Design the holder for a sponsors' card on top of a competition robot. The card measures 136 x 52 mm, is glued on, and has to stand upright facing the robot's front. Two upright M4 rods carry the holder, 120 mm apart on a line across the robot. A nut on each rod supports it from below, and the rods end 8 mm above those nuts' top faces. A washer of 9 mm and a nut go on from above, and a socket spanner must reach them. Rams jolt the robot at about 52 m/s². The robot is near its weight limit and top-heavy, so keep the holder light. It is used indoors, and one is needed a year.

The card needs an upright face and the rods need a level one, so this is an angle: one laser-cut blank of 1 mm 5052 aluminium with a single bend. It weighs about 28 g. In a jolt the upright and its card pull with some 1.3 N. That bends the upright at under 2 MPa, and the foot at about 12 MPa even if only the 18 mm beside the two washers carry the load. The sheet yields at about 160 MPa. In 2 mm sheet the plate would weigh about 55 g and its upright would bend at under 1 MPa, which is heavier than this robot should carry up there.

The upright is 140 wide and 58 high, a little more than the card all round. The bend uses up the lowest 3 mm. The card starts at 5, clear of it, and ends 1 mm below the top.

The foot reaches 7 mm in front of the rods, and the upright's face stands 10 mm behind them. That keeps the washers on flat metal, clear of the bend, and leaves room for a socket. The price is that the rods' ends stand in front of the card's lowest 3 mm. The holes are 4.5, which takes up small errors in the rods' spacing. The free corners are rounded to 4 mm, since hands reach past them.

The part in CadQuery (millimetres):

```python
"""Sign plate."""

import cadquery as cq

SIDES = (-1, 1)
SHEET = 1  # aluminium 5052
BEND_R = 2
M4_CLEAR = 4.5
STAY_HEAD_X = 60
SIGN_W = 140
SIGN_H = 58
SIGN_CORNER = 4
SIGN_FRONT, SIGN_BACK = 7, 11  # from the rods' axes to the foot's front edge and the upright's back

outer_r = BEND_R + SHEET

plate = (
    cq.Workplane("YZ")
    .moveTo(-SIGN_FRONT, 0)
    .lineTo(SIGN_BACK - outer_r, 0)
    .tangentArcPoint((outer_r, outer_r))
    .lineTo(SIGN_BACK, SIGN_H)
    .lineTo(SIGN_BACK - SHEET, SIGN_H)
    .lineTo(SIGN_BACK - SHEET, outer_r)
    .tangentArcPoint((-BEND_R, -BEND_R))
    .lineTo(-SIGN_FRONT, SHEET)
    .close()
    .extrude(SIGN_W / 2, both=True)
    .edges("|Y and >Z")
    .fillet(SIGN_CORNER)
    .edges("|Z and <Y")
    .fillet(SIGN_CORNER)
    .faces("<Z")
    .workplane(origin=(0, 0, 0))
    .pushPoints([(s * STAY_HEAD_X, 0) for s in SIDES])
    .hole(M4_CLEAR)
)

result = plate
```
